An antenna stands on the 2 mm aluminium roof of an off-road vehicle, and its steel foot would tear or dent the sheet on its own. This piece backs the roof from below. Sizes run outboard from the outer face of the housing's inner wall, and lengthwise from the middle of the foot. The foot covers 48 to 106 mm outboard and 61 mm each way lengthwise. Its four 6 mm fasteners sit at 70 and 94 mm outboard, 36 mm each way. A cable bushing in the roof begins 200 mm outboard. Allow for a branch that pushes the antenna's tip back with 100 N, 900 mm above the roof, and for constant shaking. Sixty a year.

The branch puts 100 N x 0.9 m = 90 N m on the foot. Across fasteners 72 mm apart that is 1,250 N of lift on one pair, too concentrated for thin sheet to take without denting.

The doubler is a flat 150 x 220 mm plate of 4 mm aluminium 5052-H32, laser-cut. Glued and riveted to the 2 mm roof it makes 6 mm, which is up to (6 / 2)³ = 27 times as stiff in bending. It reaches 49 mm past the foot at both ends, so the load spreads before it enters bare roof. It starts 8 mm from the wall and ends at 158 mm, clear of the cable bushing. The corners have a 20 mm radius, which avoids a hard point in the roof sheet. Four 6.2 mm holes match the foot. Being aluminium like the roof, it causes no corrosion between the two.

The part in OpenSCAD (millimetres):

```openscad
// Mount doubler, drawn where it sits in the vehicle.
//
// x runs outboard, with the outer face of the inner wall at x = 602. The middle of the foot is at y = -425, and the underside of the roof at z = 1942.

$fn = 96;

WALL_X = 600;
SKIN = 2;
HULL_X = WALL_X + SKIN;
ROOF_Z = 1942;
MOUNT_X = 650;
MOUNT_T = 4;
MOUNT_Y = [-490, -360];
DOUBLER = [150, 220];  // under the roof
DOUBLER_T = 4;

MID_Y = (MOUNT_Y[0] + MOUNT_Y[1]) / 2;

module holes(spots, d, depth) {
    for (p = spots)
        translate([p[0], p[1], p[2] - depth])
            cylinder(d = d, h = depth);
}

module rounded_rectangle(size, r) {
    offset(r = r)
        square([size[0] - 2 * r, size[1] - 2 * r], center = true);
}

MOUNT_RIVETS = [for (x = [22, 46], y = [-36, 36]) [MOUNT_X + x, MID_Y + y, ROOF_Z + SKIN + MOUNT_T]];

difference() {
    translate([HULL_X + 8 + DOUBLER[0] / 2, MID_Y, ROOF_Z - DOUBLER_T])
        linear_extrude(height = DOUBLER_T)
            rounded_rectangle(DOUBLER, 20);
    holes(MOUNT_RIVETS, 6.2, 12);
}
```
